- Top leaf of a six-leaf trailer spring. It carries both end pivots and locates the axle.
- Datum: the lowest point of the face it rests on. That face curves up at 678 mm radius for 25° each side, then runs straight, and supports this leaf out to 302 mm from the centre.
- Pivot axes: crosswise, 355 mm each side and 116.4 mm above the datum.
- Each pivot holds a pressed-in nylon sleeve, 22.225 mm outside and 44.45 mm long, between hanger cheeks 47 mm apart.
- An M8 bolt passes down through the centre.
- Two clips, 46.45 mm wide inside, surround it 245 mm out along the curve.
- Load: 3,435 N at each pivot, 1.85 times that on bumps. Its share of the bending at the axle clamp is 183 N·m.
- Salt water and grit. No machining after hardening.
- 20,000 a year.

Outside 302 mm this leaf works alone, so that sets the section. Bar of 44.45 × 7.94 mm with 3 mm edge radii has a modulus of 445 mm³: 3,435 × 53 / 445 = 409 MPa there, and 412 MPa at the clamp. That calls for hardened spring steel, shot peened and painted. The width leaves 2.5 mm between the hanger cheeks.

Once bolted up, the bar follows the face below, then runs straight for 84 mm to each pivot. There it is rolled up into an eye, which avoids a weld. The eye can't be bored once hard, so it is rolled to 21.925 mm, 0.3 mm under the sleeve. That is a generous grip, because an open eye springs a little.

The roll covers 338° to seat the sleeve nearly all round. Its tip is scarfed to lie 0.5 mm above the leaf; a square tip would run into it. The centre hole is 8.5 mm, free for the M8 bolt.

CAD program (OpenSCAD, mm):

```openscad
// Main leaf, as bolted up. The origin is the middle of its centre hole, 4.03 above the lowest point of the face it rests on.

$fn = 96;
camber_fn = 576;
edge_fn = 48;
eps = 0.01;

LEAF_W = 44.45;  // 1 3/4 inch, for a hanger 47 to 50 wide inside
LEAF_T = 7.938;  // 5/16 inch
LEAF_EDGE_R = 3;
CAMBER_R = 670;  // top face of the main leaf
CAMBER_ANGLE = 25;  // each side of the bolt; beyond it the leaves run straight
CENTRE_HOLE_D = 8.5;
BUSH_D = 22.225;  // the standard 7/8 inch spring bush
BUSH_GRIP = 0.3;  // press fit, of which the open eye takes up about a quarter
EYE_CENTRES = 710;
EYE_BORE = BUSH_D - BUSH_GRIP;
EYE_ANGLE = 338;
EYE_SEAM = 0.5;
EYE_R = (EYE_BORE + LEAF_T) / 2;  // centre line
EYE_ARM = EYE_CENTRES / 2 / cos(CAMBER_ANGLE) - (CAMBER_R - EYE_BORE / 2) * tan(CAMBER_ANGLE);

radius = CAMBER_R + LEAF_T / 2;

module section() {
    offset(r = LEAF_EDGE_R, $fn = edge_fn)
        offset(delta = -LEAF_EDGE_R)
            square([LEAF_T, LEAF_W], center = true);
}

// About z; it leaves the leaf at the bottom, and its scarf lies along the leaf's top face.
module rolled_eye() {
    difference() {
        rotate(-90)
            rotate_extrude(angle = EYE_ANGLE)
                translate([EYE_R, 0])
                    section();
        // scarf
        translate([-EYE_BORE - eps, EYE_SEAM - EYE_BORE / 2 - EYE_BORE, -LEAF_W / 2 - eps])
            cube([EYE_BORE, EYE_BORE, LEAF_W + 2 * eps]);
    }
}

module camber() {
    translate([0, 0, radius])
        rotate([90, 0, 0])
            rotate(-90 - CAMBER_ANGLE)
                rotate_extrude(angle = 2 * CAMBER_ANGLE, $fn = camber_fn)
                    translate([radius, 0])
                        section();
}

// Straight run and eye, from the end of the camber
module arm() {
    translate([0, 0, radius])
        rotate([0, -CAMBER_ANGLE, 0])
            translate([0, 0, -radius]) {
                translate([-eps, 0, 0])
                    rotate([0, 90, 0])
                        linear_extrude(height = EYE_ARM + 2 * eps)
                            section();
                translate([EYE_ARM, 0, EYE_R])
                    rotate([90, 0, 0])
                        rolled_eye();
            }
}

union() {
    difference() {
        camber();
        cylinder(d = CENTRE_HOLE_D, h = 2 * LEAF_T, center = true);
    }
    for (side = [0, 1])
        mirror([side, 0, 0])
            arm();
}
```
